- Ties the two side walls of a robot's column together at the back, where they curve in toward the neck, and gives the back panel a fixing there.
- Datum: column's centre line, heights from the ground.
- Side walls: 1.52 mm steel. From 938 mm up to 1,028 mm their inner faces follow arcs of 116.5 mm radius about x = ±176, z = 1,028. The part is welded between them, flush with their rear edges.
- Back panel: lies flat on those edges. One M4 screw from behind at x = 0, z = 950. The panel's next screws are at z = 875.
- Inside the column, a cable passes 22 mm in front of the panel.
- Load: a hand pushing on the panel, some 40 N.
- Needed: 120 a year.

This is a flat strip across the column, cut by laser from the same 1.52 mm steel as the walls, so it welds to them without burning through either. It is coated with the finished cradle.

The strip is 24 mm high, from 938 to 962 mm, and centred on the panel's screw. Its ends follow the walls' arcs, so it narrows from about 203 mm at the lower edge to 160 mm at the upper. The curved ends also place it: pushed up until both touch the walls, it is at its height, which saves a fixture. The walls widen downward, so nothing keeps it from dropping; a straight bar across their rear edges, with the strip clamped to it, holds it there and flush while it is tacked.

A single 5.4 mm hole takes an M4 clinch nut, because 1.52 mm of sheet holds little more than two turns of thread. The strip lies flat behind the panel and, with the nut, stays well clear of the cable. A hand on the panel bears straight on it.

CAD program (FreeCAD, mm):

```python
"""Neck brace, drawn lying flat: its origin is the middle of the screw's hole, 950 over the ground, on the face toward the back panel; y is up and z points into the column."""

import math
import FreeCAD as App
import Part
from FreeCAD import Vector

SHEET = 1.52
CLINCH = {4: (5.4, 7.9, 2), 6: (8.7, 11, 4)}  # self-clinching nuts: shank, body, height
TOWER_X = 135
SHOULDER_Z = 912
FLARE_ANGLE = 50
FLARE_R = 115
NECK_X = 61
PANEL_SCREWS = [(x, 443 + 144 * k) for k in range(4) for x in (-78, 78)] + [(0, 950)]
BRACE_H = 24


def tan(degrees):
    return math.tan(math.radians(degrees))


FLARE_Z = SHOULDER_Z + (TOWER_X - NECK_X) / tan(FLARE_ANGLE)  # where the flare's line meets the neck's


def column_outline(inset, drop, bottom, top):
    """The column seen from behind, inset from its outside, with the flare lowered by drop.

    Bottom lies on the straight flare and top on the bend into the neck.
    """
    lower = inset * tan(FLARE_ANGLE / 2) + drop
    neck_x, flare_z = NECK_X - inset, FLARE_Z - lower
    radius = FLARE_R + inset
    center_x = neck_x + radius
    center_z = flare_z + radius * tan(FLARE_ANGLE / 2)

    def on_bend(z):
        return Vector(center_x - math.sqrt(radius**2 - (z - center_z) ** 2), z, 0)

    bend_z = center_z - radius * math.sin(math.radians(FLARE_ANGLE))  # where the bend starts
    right = [
        Vector(neck_x + (flare_z - bottom) * tan(FLARE_ANGLE), bottom, 0),
        on_bend(bend_z),
        on_bend((bend_z + top) / 2),
        on_bend(top),
    ]
    left = [Vector(-p.x, p.y, 0) for p in right]
    edges = [
        Part.LineSegment(left[0], right[0]).toShape(),
        Part.LineSegment(right[0], right[1]).toShape(),
        Part.Arc(right[1], right[2], right[3]).toShape(),
        Part.LineSegment(right[3], left[3]).toShape(),
        Part.Arc(left[3], left[2], left[1]).toShape(),
        Part.LineSegment(left[1], left[0]).toShape(),
    ]
    return Part.Face(Part.Wire(edges))


z = PANEL_SCREWS[-1][1]
outline = column_outline(SHEET, 0.1, z - BRACE_H / 2, z + BRACE_H / 2).translated(Vector(0, -z, 0))
brace = outline.extrude(Vector(0, 0, SHEET))
brace = brace.cut(Part.makeCylinder(CLINCH[4][0] / 2, SHEET + 2, Vector(0, 0, -1)))

result = brace
Part.show(result)
```
